The 6 kg battery of a spraying drone slides down between two of these parts, is steadied by the straight rib on each of its sides, and comes to rest with the underside of its head on them; 40,000 are needed a year. Measured from the battery's centre plane, the frame's milled face and the head's underside, the rib is 16 mm wide, centred 43.5 mm ahead of the face and reaches 93.6 mm out, while the battery's side stands at 84 mm, its head overhangs to 98 mm, a connector fills the middle out to 52 mm, and the frame has two M5 threads 70 mm out, 34 and 82 mm down. At full thrust with an empty tank each part carries about 110 N downward, among dust and crop chemicals.

The rib needs the same channel all the way down, so the part is one constant section: a 6061-T6 extrusion, sawn to length, drilled, tumbled and painted.

- The slot is 16.4 mm wide, 0.2 mm clear on each side of the rib, and its floor lies 0.4 mm beyond the rib's edge. The lips stop 1 mm short of the battery's side.
- A flange runs inward along the frame to 60 mm from the centre, clear of the connector. Its screws sit 15 mm inboard of the lips, so a driver reaches them from the front.
- The sawn top carries the head. About 250 mm² bears, so 110 N gives 0.4 MPa, and 3 mm walls are ample.
- The length is 116 mm, which puts the two holes 24 mm either side of the middle. Turned end for end, the same piece serves the other side.

CAD program (CadQuery, mm):

```python
"""Battery guide, on the +X side. X = 0 is the battery's centre plane, the frame's milled face lies on Y = 263.5 with the front toward -Y, and Z = 0 is the middle of the length, so the head's underside lies on Z = 58."""

import cadquery as cq

REAR = dict(root_y=310, root_z=442)
CLEAR = {3: 3.4, 4: 4.5, 5: 5.5, 6: 6.6}
FRAME_IN = -46
BATTERY_SEAT = FRAME_IN - 0.5
BATTERY_Z = (292, 500, 540)
BATTERY_RIB = (92, 212, 228)
GUIDE_BACK, GUIDE_SLOT, GUIDE_T = REAR["root_y"] + BATTERY_SEAT, (BATTERY_RIB[1] - 0.2, BATTERY_RIB[2] + 0.2), 3
GUIDE = [(60, GUIDE_BACK), (97, GUIDE_BACK), (97, GUIDE_SLOT[0] - GUIDE_T), (85, GUIDE_SLOT[0] - GUIDE_T), (85, GUIDE_SLOT[0]), (94, GUIDE_SLOT[0]), (94, GUIDE_SLOT[1]),
         (85, GUIDE_SLOT[1]), (85, GUIDE_SLOT[1] + GUIDE_T), (94, GUIDE_SLOT[1] + GUIDE_T), (94, GUIDE_BACK - GUIDE_T), (60, GUIDE_BACK - GUIDE_T)]
GUIDE_LONG, GUIDE_SCREWS = 2 * (BATTERY_Z[1] - REAR["root_z"]), [(70, 24), (70, -24)]  # the battery's head lands on the guides

# sketches in (x, z); heights run along -Y
guide_holes = (
    cq.Workplane("XZ", origin=(0, GUIDE_BACK, 0))
    .pushPoints(GUIDE_SCREWS)
    .circle(CLEAR[5] / 2)
    .extrude(4)
)

result = (
    cq.Workplane("XY")
    .polyline(GUIDE)
    .close()
    .extrude(GUIDE_LONG / 2, both=True)
    .cut(guide_holes)
)
```
